Users mark their lines by colour, and this piece carries the colour on top of a valve's handle. It also hides the handle's screw. It must go on by thumb and be exchangeable.

Heights are from the pipe axis, plan sizes from the stem axis, with the handle along Y. The recess is 8.4 mm wide. Its ends, at Y -5.1 and Y 20.1, are arcs about the stem axis, of 5.1 and 20.1 mm radius; they meet the sides in corners of 0.6 and 1.6 mm radius. Its supporting ledge is at 19.5 mm and the surrounding rim at 20.8 mm; stay below the rim. The screw's head reaches 19.4 mm.

The handle's web, from 15.6 to 17 mm, has two windows centred on Y 9. Each is 4.4 mm long and runs from 1.55 to 3.25 mm either side of the middle. The underside of the web is free to hook onto.

There is no load beyond fingers. Expect oil, water and -20 to +80 °C. 100,000 a year, in several colours.

Snapping on and off needs a springy plastic that takes colour and stands oil: acetal, injection moulded.

The plate is 1 mm thick. Its top lies 0.3 mm below the rim, so a sleeve or hand doesn't catch its edge. Play round it is just under 0.1 mm.

Two legs go through the windows. Each is 4 mm wide and about 0.9 mm thick, slightly thicker at its root, where a 0.4 mm radius eases the bend. The barbs stand out 0.4 mm and catch 0.35 mm behind the window's edge. To pass, a leg bends by that 0.35 mm over about 4.2 mm. That is 1.5 × 1.0 × 0.35 / 4.2² = 3% strain, which acetal bears for a few changes.

The catch lies 0.1 mm below the web, so the plate always reaches its ledge. Two slides form the barbs. Long slopes lead them in; nearly flat backs hold until the legs are squeezed from below.

CAD program (FreeCAD, mm):

```python
"""Insert."""

import math
import FreeCAD as App
import Part
from FreeCAD import Vector

ROOT_R = 0.4  # inside corners of mouldings
STEM_TOP = 15.6
LEVER_W, LEVER_REACH, LEVER_TAIL, LEVER_TOP, TIP_R, TAIL_R = 11.2, 21.5, 6.5, 20.8, 3, 1.5
RIM = 1.4
RIM_R = 0.4
DRAFT = 1
INSERT_SUNK = 0.3
INSERT_T, INSERT_PLAY = 1, 0.1
LEG_Y = 9
LEG_W = 4
LEG_X = 3.2
LEG_T = 0.9
BARB, BARB_L, BARB_DROP, CATCH_PLAY = 0.4, 1.3, 0.1, 0.1
INSERT_Z = LEVER_TOP - INSERT_SUNK - INSERT_T
CATCH_Z = STEM_TOP - CATCH_PLAY
LEG_BACK = [(LEG_X - LEG_T - 0.1, INSERT_Z), (LEG_X - LEG_T, CATCH_Z - BARB_L)]  # the drafted inner face of a leg


def lever_outline(inset, z, draft=0):
    """The lever seen from above, inset from its side, at height z, and drawn in by the draft."""
    half, tail, reach = LEVER_W / 2 - inset - draft, LEVER_TAIL - inset - draft, LEVER_REACH - inset - draft
    tail_r, tip_r = max(TAIL_R - inset, 0.6) - draft, TIP_R - inset - draft
    # Centres of the rounded corners
    back = -math.sqrt((tail - tail_r)**2 - (half - tail_r)**2)
    front = math.sqrt((reach - tip_r)**2 - (half - tip_r)**2)

    def corner(r, y):
        """Three points of a right-hand corner, from the end arc to the straight side."""
        a = math.atan2(y, half - r)
        return [Vector(half - r + r * math.cos(t), y + r * math.sin(t), z) for t in (a, a / 2, 0)]

    b1, b2, b3 = corner(tail_r, back)
    f1, f2, f3 = corner(tip_r, front)
    c1, c2, c3, g1, g2, g3 = [Vector(-p.x, p.y, p.z) for p in (b1, b2, b3, f1, f2, f3)]
    curves = [
        Part.Arc(c1, Vector(0, -tail, z), b1),
        Part.Arc(b1, b2, b3),
        Part.LineSegment(b3, f3),
        Part.Arc(f3, f2, f1),
        Part.Arc(f1, Vector(0, reach, z), g1),
        Part.Arc(g1, g2, g3),
        Part.LineSegment(g3, c3),
        Part.Arc(c3, c2, c1),
    ]
    return Part.Wire([c.toShape() for c in curves])


body = Part.makeLoft([
    lever_outline(RIM + INSERT_PLAY, INSERT_Z),
    lever_outline(RIM + INSERT_PLAY, INSERT_Z + INSERT_T, INSERT_T * math.tan(math.radians(DRAFT))),
], True, True)
body = body.makeFillet(RIM_R, [e for e in body.Edges if e.CenterOfMass.z > INSERT_Z + INSERT_T - 0.01])

# Two legs, whose barbs catch under the lever's web
profile = [(LEG_X, INSERT_Z), *LEG_BACK, (LEG_X - 0.2, CATCH_Z - BARB_L),
           (LEG_X + BARB, CATCH_Z - 3 * BARB_DROP), (LEG_X + BARB, CATCH_Z - BARB_DROP), (LEG_X, CATCH_Z)]
points = [Vector(x, LEG_Y - LEG_W / 2, z) for x, z in profile]
leg = Part.Face(Part.makePolygon(points + points[:1])).extrude(Vector(0, LEG_W, 0))
body = body.multiFuse([leg, leg.mirror(Vector(0, 0, 0), Vector(1, 0, 0))]).removeSplitter()
roots = [e for e in body.Edges
         if abs(e.CenterOfMass.z - INSERT_Z) < 0.001 and abs(e.CenterOfMass.y - LEG_Y) < 0.001]
body = body.makeFillet(ROOT_R, roots)

result = body
Part.show(result)
```
